This is the front end of a toy jet drone that weighs 78 g and must balance 34 mm behind its wing rotors. Positions: x aft from those rotors, z up from the floor, in mm.

- Shape: a pointed fighter nose with its tip at x = -164, running flush into the fuselage.
- Joint to the airframe: x = -73 at z = 49.4, leaning aft by 1.5 degrees above and below. Spigots on the airframe reach 3 mm forward into the nose. At the joint they are 36 mm wide over their widest line, at z = 49.4.
- Canopy: a thin shell glued on at z = 58, from x = -132 to -82.5, up to 16 mm wide. A hoop over it at x = -115 is 2 mm wide and stands 0.35 mm proud, down to the seat.
- Belly cover: its hook, 7 mm wide, reaches in to x = -75.5 and rests over the nose's floor at z = 41.
- Every gram halfway along the nose shifts the balance by about 2 mm, so it must be very light.
- It takes knocks against walls.
- 50,000 a year; tools may have one side core.

Weight this far forward costs the most, so the nose is moulded in bead foam, which also takes knocks, and it is hollow. The hollow widens all the way to the joint, so a single side core can form it and leave backwards. Between x = -145 and -100, flanks and floor are about 3 to 4 mm thick.

The hollow's mouth flares toward the joint and takes the airframe's spigots, which line the two pieces up while the glue sets. At the joint the floor drops just below z = 41, so the belly cover's hook can reach over it.

On top, a flat seat at z = 58 follows the canopy's outline with 0.15 mm to spare. Inside that seat a cockpit opening runs down into the hollow and takes out more foam where the canopy hides it. The joint leans 1.5 degrees each way from its widest line, which gives the airframe's matching face its draft.

The part in build123d (millimetres):

```python
"""Nose."""

import functools
import math
from build123d import *

WING_ROTOR_Y = 54
TAIL_ROTOR_X = 104
DUCT_R = 39.6
DECK_Z, PIPE_Z = 47, 44.5  # middle of the rear deck and tailplane; axis of the nozzle
DRAFT = 0.7
FOAM_DRAFT = 1.5
PLAY = 0.15
DECK_TOP, DECK_BOTTOM, DECK_HALF, HUMP_HALF = 51, 42.5, 46, 13
BELLY_Z = 36
BELLY_FRONT = -72
FUSELAGE = [
    (-164, 0.5, 47, 47.5, 48, 48, 48, 0),
    (-162, 2.4, 45.2, 47.5, 50.1, 49, 49, 0),
    (-158, 4.4, 43.1, 47.8, 52.6, 50, 50, 0),
    (-150, 7, 41.6, 48.5, 55.9, 52, 51, 0),
    (-131, 11.2, 39.9, 50.4, 60.7, 55, 53, 0),
    (-115, 13.5, 38.9, 51.7, 63, 57, 54, 0),
    (-100, 15, 38.2, 52.5, 65.7, 58, 55, 0),
    (-85, 16.3, 37.7, 52.2, 67.8, 59, 55, 0),
    (-70, 18, 38, 48.5, 67.2, 59, 54, 0),
    (-50, 20, 40, DECK_Z, 66, 59, 53, 0),
    (-25, 23, DECK_BOTTOM, DECK_Z, 66, 58, 52, 0.2),
    (5, 36, DECK_BOTTOM, DECK_Z, 65.8, 57.5, DECK_TOP, 0.8),
    (34, DECK_HALF, DECK_BOTTOM, DECK_Z, 64.9, 56.8, DECK_TOP, 1),
    (64, DECK_HALF, DECK_BOTTOM, DECK_Z, 62.8, 55.8, DECK_TOP, 1),
    (110, DECK_HALF, DECK_BOTTOM, DECK_Z, 59, 54.5, DECK_TOP, 1),
    (146, DECK_HALF, DECK_BOTTOM, DECK_Z, 54, 52.5, DECK_TOP, 1),
    (160, DECK_HALF, 43.3, DECK_Z, 51, 50.7, 50.5, 1),
    (176, DECK_HALF, 45, DECK_Z, 49.3, 49.2, 49.1, 1),
]
INTAKE_LIP = [(-102, 16.2, 0.6, 51.6, 52.3, 53), (-100.5, 15.3, 3.4, 50.2, 52.4, 54.6), (-95, 14, 7.5, 49.6, 52.5, 57.2), (-85, 14, 10.8, 49.4, 52.2, 59.2),
              (-76, 15, 11.8, 47.6, 50.2, 58.2), (-69, 16, 11.5, 45.8, 48.4, 55.5), (-62, 16, 9, 45.5, 47.7, 52)]
ROOT_FAIRING = [(-66, 19, 0.6, 52.5, 53, 53.6), (-62, 18, 2.6, 53, 54.6, 57.2), (-54, 17, 3.2, 54, 56, 59.2), (-44, 16.5, 3.2, 54, 56.4, 59.7), (-35, 16.5, 2.8, 54, 56, 58.9), (-28, 16.5, 1, 54, 55.2, 56.3)]
SPINE = [(-86, 0, 7, 60, 62, 71.7), (-70, 0, 6, 60, 62, 69.8), (-55, 0, 4.8, 60, 62, 67.8), (-52.5, 0, 4, 60, 62, 66.9), (-51, 0, 2.5, 60, 62, 64.5)]
TRUNK = [(-99, 17.5, 52, 16.5, 50.8), (BELLY_FRONT, 23, 49.5, 15, BELLY_Z), (-50, 18.6, 48, 18.3, BELLY_Z), (20, 18.5, 45.5, 18.3, BELLY_Z), (80, 18.5, 45, 18.3, BELLY_Z)]
DIHEDRAL, INCIDENCE, WING_Z = 5, 1.5, 44.1
WING_UNDER = 1.5  # flat underside, below the chord line
WING = [(15, -76, 60, 11.8), (30, -69, 58, 9.4), (54, -57.5, 54.7, 6.8), (80, -45, 51, 4.9), (105, -33, 47.3, 3.4), (110.5, -29, 45.3, 3.1), (113.3, -22, 39, 2.9)]
TAILPLANE, TAILPLANE_T = [(104, 43), (130, 91), (160.5, 91), (168, 43)], 3.2
TAIL_END, BOOM_CORNER_X, BOOM_Y = 174, 168, 15
PIPE_R, PIPE_START, PIPE_END, SPIGOT_L = 13.5, 135, 153.5, 4
NOSE_SEAM_X, NOSE_SEAM_Z = -73, 49.4  # the nose is a piece of its own, so that it can be hollow; its seam leans back above and below this height
NOSE_ROOM = [(-152, 2.6, 45.3, 48.4, 51.4), (-145, 4.5, 44.4, 49.1, 53.2), (-130, 7.7, 43.1, 50.4, 54.2), (-115, 10, 42.1, 51.4, 54.45), (-100, 11.7, 41.5, 52, 54.65),
             (-86, 14, 41.1, 52, 54.8), (-71, 15, 40.6, 52, 55)]
NOSE_MOUTH = [(-87, (12.2, 47.9), (14.2, 51.6), (12.8, 53.1), (5, 54.9)), (-79.2, (12.8, 43.6), (16.6, NOSE_SEAM_Z), (13.6, 53.2), (5.1, 55.1)),
              (-78.5, (12.85, 43.2), (16.8, NOSE_SEAM_Z), (13.7, 53.2), (5.15, 61.6)), (-70.5, (13.4, 38.8), (18.7, NOSE_SEAM_Z), (14, 53.3), (5.4, 61.9))]
PANEL_LINES, PANEL_LINE_W, PANEL_LINE_DEPTH = [(-32, 59), (28, 53)], 0.9, 0.35  # across the fuselage: x, lowest height
DECK_PANEL_LINE = [(50.4, 44), (52.4, 36), (55, 25)]
WING_PANEL_LINE = [(-62, 27), (-24, 101), (39.5, 101), (50, 48)]
TAILPLANE_PANEL_LINES = [[(148, 47.5), (148, 66), (161, 66)], [(113.5, 47.5), (133.5, 84.5), (140, 84.5)]]
CANOPY_Z = 58
CANOPY_HOOP_X = -115
CANOPY_HOOP_W = 2
CANOPY_HOOP_H = 0.35
CANOPY = [(-132, 1.6, 60, 2.4), (-129, 3.9, 61.8, 2.4), (-122, 6.2, 66.3, 2.3), (-114, 7.5, 70.9, 2.3), (-104, 8, 73, 2.5), (-92, 7.7, 72.5, 2.8), (-82.5, 7, 71.4, 3)]
NOZZLE_KNEE = 12
NOZZLE_KNEE_R = 10
NOZZLE_T = 0.3
SEAM_DEPTH = 0.3
COCKPIT = [(-125, 3), (-114, 5.7), (-102, 6.2), (-85, 5.4)]  # the opening under the canopy
ON_FLOOR = (Align.CENTER, Align.CENTER, Align.MIN)
FOAM_SLOPE = math.tan(math.radians(FOAM_DRAFT))


def smooth(rows, count):
    """Rows at even steps on curves through the given ones that never overshoot them."""
    steps = [math.hypot(b[0] - a[0], max(abs(v - u) for u, v in zip(a[1:], b[1:]))) for a, b in zip(rows, rows[1:])]
    rates = [[(v - u) / h for u, v in zip(a, b)] for a, b, h in zip(rows, rows[1:], steps)]
    slopes = [rates[0], *([2 * p * q / (p + q) if p * q > 0 else 0 for p, q in zip(a, b)] for a, b in zip(rates, rates[1:])), rates[-1]]
    out = []
    for i in range(count):
        s, k = i * sum(steps) / (count - 1), 0
        while k < len(steps) - 1 and s > steps[k]:
            s, k = s - steps[k], k + 1
        t, h = s / steps[k], steps[k]
        out.append([(1 + 2 * t) * (1 - t) ** 2 * a + t * (1 - t) ** 2 * h * p + t * t * (3 - 2 * t) * b + t * t * (t - 1) * h * q
                    for a, b, p, q in zip(rows[k], rows[k + 1], slopes[k], slopes[k + 1])])
    return out


def arch(x, poles, y=0):
    """A smooth curve across x, symmetric about y, from its half's control points (y, z), crown first."""
    points = [(x, y - a, z) for a, z in poles[:0:-1]] + [(x, y + a, z) for a, z in poles]
    return Edge.make_bspline(points, [0] * 3 + list(range(len(points) - 2)) + [len(points) - 3] * 3, 3)


def dome(half, base, crown, count=5, full=2, lean=0.04):
    """Control points of a quarter oval; full: 2 an ellipse, 3 squarer; lean: draft at its foot."""
    turns = [math.pi / 2 * k / (count - 1) for k in range(count)]
    rises = [math.cos(t) ** (2 / full) for t in turns[:-1]] + [0]
    return [(half * math.sin(t) ** (2 / full) * (1 - lean * r), base + (crown - base) * (1 if k < 2 else r)) for k, (t, r) in enumerate(zip(turns, rises))]


def fuselage_section(x, half, bottom, mid, top, shoulder, edge, spread):
    hump = min(HUMP_HALF, half / 2.2)
    deck = [(0, top), (0.4 * hump, top), (0.75 * hump, (top + shoulder) / 2 + 0.1 * (top - shoulder)), (1.1 * hump, shoulder), (0.55 * half, 0.6 * edge + 0.4 * shoulder),
            (0.78 * half, edge), (0.86 * half, edge), (0.92 * half, edge), (0.96 * half, edge), (half - 0.4, edge), (half - 0.12, (edge + mid) / 2), (half, mid)]
    floor = [(0, bottom), (0.4 * half, bottom), (0.75 * half, bottom), (0.93 * half, bottom), (half - 0.5, bottom), (half - 0.12, (bottom + mid) / 2), (half, mid)]
    blend = lambda a, b: [(p[0] + spread * (q[0] - p[0]), p[1] + spread * (q[1] - p[1])) for p, q in zip(a, b)]
    return Face(Wire([arch(x, blend(dome(half, mid, top, len(deck), lean=0.2), deck)), arch(x, blend(dome(half, mid, bottom, len(floor), lean=0.25), floor))]))


def oval_section(x, y, half, bottom, mid, top):
    return Face(Wire([arch(x, dome(half, mid, top), y), arch(x, dome(half, mid, bottom), y)]))


def wing_section(y, front, back, high):
    chord, low = back - front, -WING_UNDER
    crest = front + 0.22 * chord
    curves = [[(front, 0), (front + 0.1, 0.5 * high), (front + 0.09 * chord, high), (crest, high)],
              [(crest, high), (crest + 0.25 * chord, high), (back - 0.25 * chord, 0.45 * high + 0.8), (back - 1.5, -low)],
              [(back - 1.5, -low), (back + 0.5, -low), (back + 0.5, low), (back - 1.5, low)],
              [(back - 1.5, low), (front + 2.5, low)],
              [(front + 2.5, low), (front + 0.1, low), (front, 0)]]
    return Face(Wire([Edge.make_bezier(*[(x, y, z) for x, z in curve]) for curve in curves]))


def across(x, points):
    """A flat face across x through points (y, z)."""
    return Face(Wire.make_polygon([(x, y, z) for y, z in points]))


def wing_plane(side):
    """The chord plane of the right (1) or left (-1) wing."""
    fall, rise = math.tan(math.radians(INCIDENCE)), math.tan(math.radians(DIHEDRAL))
    return Plane((0, 0, WING_Z), x_dir=(1, 0, -fall), z_dir=(fall, -side * rise, 1))


def both_sides(half):
    """An outline symmetric about the x axis, from its points on the +y side, front to rear."""
    return [(x, -y) for x, y in half] + list(half[::-1])


def both_sides_up(half):
    """A section symmetric about the upright, from its points on the +y side, bottom to top."""
    return list(half) + [(-y, z) for y, z in half[::-1]]


def block(outline, z0, z1, taper=DRAFT):
    """An outline at z0 drawn to z1, narrowing by the taper."""
    with BuildPart() as drawn:
        with BuildSketch(Plane.XY.offset(z0)):
            Polygon(*outline, align=None)
        extrude(amount=z1 - z0, taper=taper)
    return drawn.part


def oblong(x0, x1, half, y=0):
    return [(x0, y - half), (x1, y - half), (x1, y + half), (x0, y + half)]


def grooved(body, lines):
    """The body with shallow panel lines in its upper face, where the upright blades meet it."""
    return body - (lines - Pos(0, 0, -PANEL_LINE_DEPTH) * body)


def blade_along(points, z0, z1):
    with BuildPart() as blade:
        with BuildSketch(Plane.XY.offset(z0)):
            with BuildLine():
                FilletPolyline(*points, radius=2)
            trace(line_width=PANEL_LINE_W)
        extrude(amount=z1 - z0, dir=(0, 0, 1))
    return blade.part


def fuselage():
    with BuildPart() as body:
        loft([fuselage_section(*row) for row in smooth(FUSELAGE, 70)])
    with BuildPart() as lines:
        with Locations(*[(x, 0, z) for x, z in PANEL_LINES]):
            Box(PANEL_LINE_W, 2 * DECK_HALF, 20, align=ON_FLOOR)
        add([blade_along([(x, side * y) for x, y in DECK_PANEL_LINE], DECK_Z + 2, CANOPY_Z) for side in (-1, 1)])
    return grooved(body.part, lines.part)


def right_side():
    """Wing, intake lip, root fairing and tailplane."""
    with BuildPart() as wing:
        loft([wing_section(*row) for row in smooth(WING, 30)])
    with BuildPart() as lip:
        loft([oval_section(*row) for row in smooth(INTAKE_LIP, 20)])
    with BuildPart() as fairing:
        loft([oval_section(*row) for row in smooth(ROOT_FAIRING, 14)])
    with BuildPart() as tailplane:
        with BuildSketch(Plane.XY.offset(DECK_Z)) as plan:
            Polygon(*TAILPLANE[::-1], align=None)
            fillet(plan.vertices().group_by(Axis.Y)[-1], 4)
        extrude(amount=TAILPLANE_T / 2, both=True)
        fillet(tailplane.edges().filter_by(Plane.XY).filter_by(lambda e: e.center().Y > TAILPLANE[0][1] + 1), 1.3)
        add([blade_along(line, DECK_Z + TAILPLANE_T / 2 - PANEL_LINE_DEPTH, DECK_TOP) for line in TAILPLANE_PANEL_LINES], mode=Mode.SUBTRACT)
    return wing_plane(1) * grooved(wing.part, blade_along(WING_PANEL_LINE, 0, 15)), lip.part, fairing.part, tailplane.part


def duct(plane, x, y, reach=25):
    """A rotor duct on an upright axis, narrowest where it crosses the plane."""
    z = plane.origin.Z - (plane.z_dir.X * x + plane.z_dir.Y * y) / plane.z_dir.Z
    return Solid.make_loft([Wire.make_circle(DUCT_R + abs(h) * FOAM_SLOPE, Plane((x, y, z + h), plane.x_dir, plane.z_dir)) for h in (-reach, 0, reach)], ruled=True)


def nozzle_inside(z):
    """Radius inside the nozzle's seams, z behind its rim."""
    return PIPE_R - NOZZLE_T - SEAM_DEPTH - (PIPE_R - NOZZLE_KNEE_R) * z / NOZZLE_KNEE


def behind_seam(x=NOSE_SEAM_X):
    with BuildPart() as rear:
        with BuildSketch(Plane.XZ):
            lean, far = x + 50 * FOAM_SLOPE, TAIL_END + 30
            Polygon((x, NOSE_SEAM_Z), (lean, NOSE_SEAM_Z - 50), (far, NOSE_SEAM_Z - 50), (far, NOSE_SEAM_Z + 50), (lean, NOSE_SEAM_Z + 50), align=None)
        extrude(amount=WING[-1][0] + 30, both=True)
    return rear.part


def nose_mouth():
    with BuildPart() as mouth:
        loft([across(x, both_sides_up(points)) for x, *points in NOSE_MOUTH], ruled=True)
    return mouth.part


def nose_room():
    with BuildPart() as room:
        loft([Face(Wire([arch(x, dome(half, mid, top, lean=0.1)), arch(x, dome(half, mid, bottom, 7, lean=0.33))])) for x, half, bottom, mid, top in smooth(NOSE_ROOM, 16)])
        add(nose_mouth())
    return room.part


def canopy_seat():
    rows = [(x + PLAY * (-1 if k == 0 else 1), half + PLAY) for k, (x, half, _, _) in enumerate(smooth(CANOPY, 20))]
    rise, middle = 16, (CANOPY[0][0] + CANOPY[-1][0]) / 2
    lean = lambda x: x + rise * FOAM_SLOPE * (x - middle) / (CANOPY[-1][0] - middle)
    with BuildPart() as seat:
        loft([Face(Wire.make_polygon([(x, -half, CANOPY_Z), (x, half, CANOPY_Z), (lean(x), half + rise * FOAM_SLOPE, CANOPY_Z + rise), (lean(x), -half - rise * FOAM_SLOPE, CANOPY_Z + rise)])) for x, half in rows])
        add(block(oblong(CANOPY_HOOP_X - CANOPY_HOOP_W / 2 - PLAY, CANOPY_HOOP_X + CANOPY_HOOP_W / 2 + PLAY, hoop_rows()[-1][1] + CANOPY_HOOP_H + PLAY), CANOPY_Z, CANOPY_Z + rise, -FOAM_DRAFT))
    return seat.part


@functools.cache
def skin():
    """Fuselage, wings and tailplane, in bead foam of 35 g/l."""
    with BuildPart() as airframe:
        add(fuselage())
        tail_notch = both_sides([(PIPE_END - 0.3, PIPE_R + 0.2), (TAIL_END, BOOM_Y), (BOOM_CORNER_X, DECK_HALF + 2), (TAIL_END + 15, DECK_HALF + 2)])
        add([block(tail_notch, DECK_Z, DECK_Z + way * 15, -FOAM_DRAFT) for way in (1, -1)], mode=Mode.SUBTRACT)
        loft([across(x, [(-low, z0), (low, z0), (high, z1), (-high, z1)]) for x, high, z1, low, z0 in TRUNK], ruled=True)
        loft([oval_section(*row) for row in smooth(SPINE, 20)])
        for body in right_side():
            add([body, body.mirror(Plane.XZ)])
        with BuildSketch(Plane.XY.offset(PIPE_Z)):  # jet pipe, with the nozzle's spigot
            Polygon((PIPE_START, 0), (PIPE_END + SPIGOT_L, 0), (PIPE_END + SPIGOT_L - 0.3, nozzle_inside(SPIGOT_L - 0.3) - 0.05), (PIPE_END, nozzle_inside(0) - 0.05),
                    (PIPE_END - 0.05, PIPE_R), (PIPE_START, PIPE_R + 0.6), align=None)
        revolve(axis=Axis((0, 0, PIPE_Z), (1, 0, 0)))
        add([duct(wing_plane(side), 0, side * WING_ROTOR_Y) for side in (1, -1)] + [duct(Plane.XY.offset(DECK_Z), TAIL_ROTOR_X, 0)], mode=Mode.SUBTRACT)
    return airframe.part


@functools.cache
def make_nose():
    with BuildPart() as nose:
        add(skin())
        add([behind_seam(), nose_room()], mode=Mode.SUBTRACT)
        add([canopy_seat(), block(both_sides(COCKPIT), CANOPY_Z + 1, NOSE_SEAM_Z, FOAM_DRAFT)], mode=Mode.SUBTRACT)
    return nose.part


def hoop_rows(inset=0):
    fine = smooth(CANOPY, 200)
    return [(x, *min(fine, key=lambda row: abs(row[0] - x))[1:]) for x in (CANOPY_HOOP_X - CANOPY_HOOP_W / 2 + inset, CANOPY_HOOP_X + CANOPY_HOOP_W / 2 - inset)]


result = make_nose()
```
